The last gear of a toy robot's drive sits fast on a steel axle, 3 mm thick and plain there, with knurls only on its thinner ends, and must turn it at 145 rpm, 4.8 times slower than the acetal pinion that drives it, with up to 0.14 N·m when the motor stalls. The pinion has 10 teeth of module 0.5 at 20°, shifted by +0.3, and its axis is 14.5 mm away. Along the axle, from one end of the pinion, its teeth run from 0 to 6 mm, a larger wheel on the same pin then sweeps to within 5.2 mm of the axle up to 9 mm, and a collar on the axle stands at 8.5 mm; the housing leaves a radius of 13 mm, and 6.2 mm of width at the teeth, and its faces round the axle, at −0.3 and 8.75 mm, take the end thrust. It runs dry indoors, and the yearly need is 100,000.

The ratio asks for 48 teeth. I shift them by −0.3 to match the pinion, which keeps the 14.5 mm centre distance and gives 24.6 mm over the tips, inside the housing.

Stalled, the teeth carry 0.14 N·m / 12 mm = 12 N. On a 5 mm face that is about 13 MPa at the root, low for nylon. I choose PA6 because it wears less against an acetal pinion than acetal would, and takes knocks when a child pushes the robot along.

A 5 mm gear grips a thin axle poorly, so a hub about 6.3 mm across runs on to the collar, 8.6 mm long in all, and passes under the larger wheel. Its bore is 2.95 mm for the press fit. That press alone won't hold for long: on the plain axle, in nylon at room moisture, it starts at about 10 MPa, which grips with 0.2 × 10 MPa × π × (3 mm)² / 2 × 8.2 mm = 0.23 N·m, and creep and swelling leave about a third, 0.08 N·m against the 0.14 N·m at stall. So I ask the axle's designer for a straight knurl under the hub, from 1 to 7 mm short of the collar, with 18 ridges and 3.1 mm over them. The bore stays round, and the ridges press their own grooves into it. Even when the press has let go, the ridges stand 0.05 mm proud of the axle and carry the stall at 0.14 N·m / (1.5 mm × 18 × 0.05 mm × 6 mm) = 17 MPa, under half of what nylon at room moisture bears before it yields. The axle must get this knurl before the gear is made: as long as it is plain there, the gear can slip when the motor stalls. Recesses on both faces leave a 1.8 mm web, close to the rim's thickness, so the moulding shrinks evenly. All teeth lie in one mould half, fed at the hub's end.

The part in FreeCAD (millimetres):

```python
"""Axle gear; z = 0 is the end of its teeth away from the collar, 0.5 mm in from the pinion's end."""

import math
import FreeCAD as App
import Part
from FreeCAD import Vector

AXLE_D = 3
MODULE, SHIFT, ADDENDUM, THINNING = 0.5, 0.3, 0.9, 0.05
PINION_Z = 10
FINAL_Z = 48
FINAL_W = 5


def polar(r, degrees):
    return Vector(r * math.cos(math.radians(degrees)), r * math.sin(math.radians(degrees)), 0)


def gear_shift(teeth):
    return SHIFT if teeth == PINION_Z else -SHIFT


def gear_tip(teeth):
    return MODULE * (teeth / 2 + gear_shift(teeth) + ADDENDUM)


def gear_teeth(teeth):
    """Involute teeth at 20 degrees, the first on the x axis."""
    pitch, pressure = MODULE * teeth / 2, math.radians(20)
    base, root, tip = pitch * math.cos(pressure), pitch + MODULE * (gear_shift(teeth) - 1.25), gear_tip(teeth)
    thick = MODULE * (math.pi / 2 + 2 * gear_shift(teeth) * math.tan(pressure)) - THINNING
    involute = lambda a: math.tan(a) - a
    half = lambda r: math.degrees(thick / 2 / pitch + involute(pressure) - involute(math.acos(min(base / r, 1))))
    low, step = max(base, root), 360 / teeth
    middle = (low + tip) / 2
    edges = []
    for k in range(teeth):
        at = lambda r, side, turn=k * step: polar(r, turn + side * half(r))
        if low > root:
            edges.append(Part.makeLine(at(root, -1), at(low, -1)))
        edges.append(Part.Arc(at(low, -1), at(middle, -1), at(tip, -1)).toShape())
        edges.append(Part.makeLine(at(tip, -1), at(tip, 1)))
        edges.append(Part.Arc(at(tip, 1), at(middle, 1), at(low, 1)).toShape())
        if low > root:
            edges.append(Part.makeLine(at(low, 1), at(root, 1)))
        edges.append(Part.makeLine(at(root, 1), at(root, -1, (k + 1) * step)))
    return Part.Face(Part.Wire(edges))


gear = gear_teeth(FINAL_Z).extrude(Vector(0, 0, FINAL_W))
gear = gear.cut([
    Part.makeCone(9.8, 9.7, 1.6),
    Part.makeCone(9.7, 9.8, 1.6, Vector(0, 0, FINAL_W - 1.6)),
])
bore = AXLE_D / 2 - 0.025  # the knurl asked for on the axle, 3.1 over its ridges, is to bite into it
gear = gear.fuse([
    Part.makeCone(3.1, 3.2, FINAL_W / 2 + 0.6, Vector(0, 0, -0.6)),
    Part.makeCone(3.2, 3.1, FINAL_W / 2 + 3, Vector(0, 0, FINAL_W / 2)),
]).removeSplitter()
gear = gear.cut([
    Part.makeCone(bore + 0.3, bore, 0.4, Vector(0, 0, -0.6)),
    Part.makeCylinder(bore, FINAL_W + 3 + 0.2, Vector(0, 0, -0.2)),
])

result = gear
Part.show(result)
```
